- Side piece of the reinforcing collar round the mouth of a telescopic boom's outer tube.
- The tube is 120 mm square with 5 mm walls. Its mouth is cut at 30° from square, with the lower edge leading.
- Datum: the mouth's edge at mid-height of the side; x runs into the tube.
- A plastic slide pad, 72 mm high and 52 mm long, fills a notch in the tube's side wall. Two M8 screws hold it from outside, at x 15, 26 mm below mid-height, and at x 45, 26 mm above.
- Above and below, 8 mm collar plates, 130 mm wide and 60 mm long, cover the tube and reach 5 mm past each side.
- The slide pads above and below push those plates outward with up to 17 kN; the two sides share it.
- Building dust and splashes. 120 a year.

The notch takes away more than half of the tube's side wall just where the boom is loaded most. This piece bridges it, backs the slide pad and ties the upper and lower collar plates together.

It is a 5 mm plate, as thick as the plates' overhang, so the corners meet flush for welding. Its height is the tube's 120 mm. It is 60 mm long, with both ends sloped at 30° to follow the mouth, so it forms a parallelogram.

Each side takes 8.5 kN. Across a pad screw's hole, (60 − 8) × 5 = 260 mm² remain, giving 33 MPa. S355 matches the tube and welds to it readily.

The two M8 threads are cut in the plate itself. They get four pitches, enough to locate a pad that presses against the plate. Laser cutting, drilling and tapping complete it.

CAD program (build123d, mm):

```python
"""Outer collar side."""

import math
from build123d import *

SIDES = (-1, 1)
MOUTH = 30
OUTER_TUBE = (120, 102, 1311)
SLANT = math.tan(math.radians(MOUTH))
COLLAR_L = 60
COLLAR_SIDE_T = 5
SIDE_PAD = (72, 60)


def polar(length, degrees):
    return Vector(length * math.cos(math.radians(degrees)), length * math.sin(math.radians(degrees)))


def closed(turns):
    """A face from corners (start, middle, end); the middle is None at a sharp one."""
    edges = []
    for (start, middle, end), following in zip(turns, turns[1:] + turns[:1]):
        if middle is not None:
            edges.append(Edge.make_three_point_arc(start, middle, end))
        if (following[0] - end).length > 1e-6:
            edges.append(Edge.make_line(end, following[0]))
    face = Face(Wire(edges))
    return face if face.normal_at().Z > 0 else -face


def outline(*corners):
    """A face through corners (x, y), or (x, y, radius) where they are rounded."""
    turns = []
    for k, corner in enumerate(corners):
        here = Vector(corner[:2])
        back, on = ((Vector(corners[i % len(corners)][:2]) - here).normalized() for i in (k - 1, k + 1))
        if len(corner) == 2:
            turns.append((here, None, here))
            continue
        half, r = math.acos(back.dot(on)) / 2, corner[2]
        turns.append((here + back * (r / math.tan(half)), here + (back + on).normalized() * (r / math.sin(half) - r), here + on * (r / math.tan(half))))
    return closed(turns)


def holes(d, *points):
    with Locations(*points):
        Circle(d / 2, mode=Mode.SUBTRACT)


SIDE_PAD_HOLES = [tuple(Vector(COLLAR_L / 2, 0) + polar(side * SIDE_PAD[1] / 2, 90 - MOUTH))[:2] for side in SIDES]
tube = OUTER_TUBE

z = tube[0] / 2
with BuildPart() as piece:
    with BuildSketch(Plane.XZ):
        add(outline((-z * SLANT, -z), (COLLAR_L - z * SLANT, -z), (COLLAR_L + z * SLANT, z), (z * SLANT, z)))
        holes(8, *SIDE_PAD_HOLES)
    extrude(amount=COLLAR_SIDE_T / 2, both=True)

result = piece.part
```
